- Job: keep water out where a solar cable enters its connector, and pass the clamp's grip to the jacket.
- Datum: z = 0 at the front face of the gland nut when tight on the thin cable; the cable leaves toward -z.
- One size must fit jackets of 5.5 and 6.1 mm.
- Housing seat: 10 mm bore, z = -7.2 to -5.5, with a shoulder at its front. Behind it a lead-in opens to 11.2 mm at z = -8.
- Clamp: a plastic ring with a 9.9 mm bore at z = -8, then fingers from z = -10 to -17. Their free bore is 9.6 mm at the root and 9.4 mm at the tip. Tightening closes the tips to 7.8 mm on the thin cable and 8.2 mm on the thick one.
- Pull on the cable: 80 N.
- IP67, -40 to +85 °C.
- Volume: one million a year.

Two places need rubber: the housing's seat and the room under the fingers. One sleeve, 11.5 mm long, fills both. It is silicone of 70 Shore A, which stays elastic at -40 °C, and is compression moulded with the parting at an end face.

The 5.4 mm bore grips the thin jacket lightly and stretches by 13% over the thick one. A bead 10.6 mm across and 2.5 mm long lies 0.8 mm in the lead-in and 1.7 mm in the seat's bore, which squeezes it by 13% or more against the jacket.

Behind it the sleeve is 9.8 mm across, with a 2.2 mm wall. The closed fingers leave 1.6 mm on average on the thin cable and 1.4 mm on the thick one, which makes 27% of squeeze and, from a wall that stretching has thinned to 2.05 mm, 32%. At the very tips it is about half, so the seal may take a set there. Grip and tightness must be tested after heat ageing.

The model, in CadQuery:

```python
"""Cable seal. 70 Shore A, drawn free: the seat squeezes its bead 13% or more onto the cable, the closed fingers its sleeve 27% on average."""

import cadquery as cq

STUB_L = 8
SEAT_Z = -5.5
CROWN_L = 9
SEAL_D, SEAL_BEAD_D, SEAL_BORE = 9.8, 10.6, 5.4
CROWN_TIP_Z = -STUB_L - CROWN_L


def turned(*points):
    """A solid of revolution about Z through (radius, z) points."""
    return cq.Workplane("XZ").polyline(points).close().revolve(360, (0, 0), (0, 1))


def seal_bore():
    end, r = CROWN_TIP_Z, SEAL_BORE / 2
    return turned((0, SEAT_Z), (r, SEAT_Z), (r, end + 0.4), (r + 0.3, end), (0, end))


end, r, bead = CROWN_TIP_Z, SEAL_D / 2, SEAL_BEAD_D / 2
result = turned(
    (0, SEAT_Z), (bead, SEAT_Z), (bead, -STUB_L), (r, -STUB_L), (r, end + 0.3), (r - 0.3, end), (0, end)
).cut(seal_bore())
```
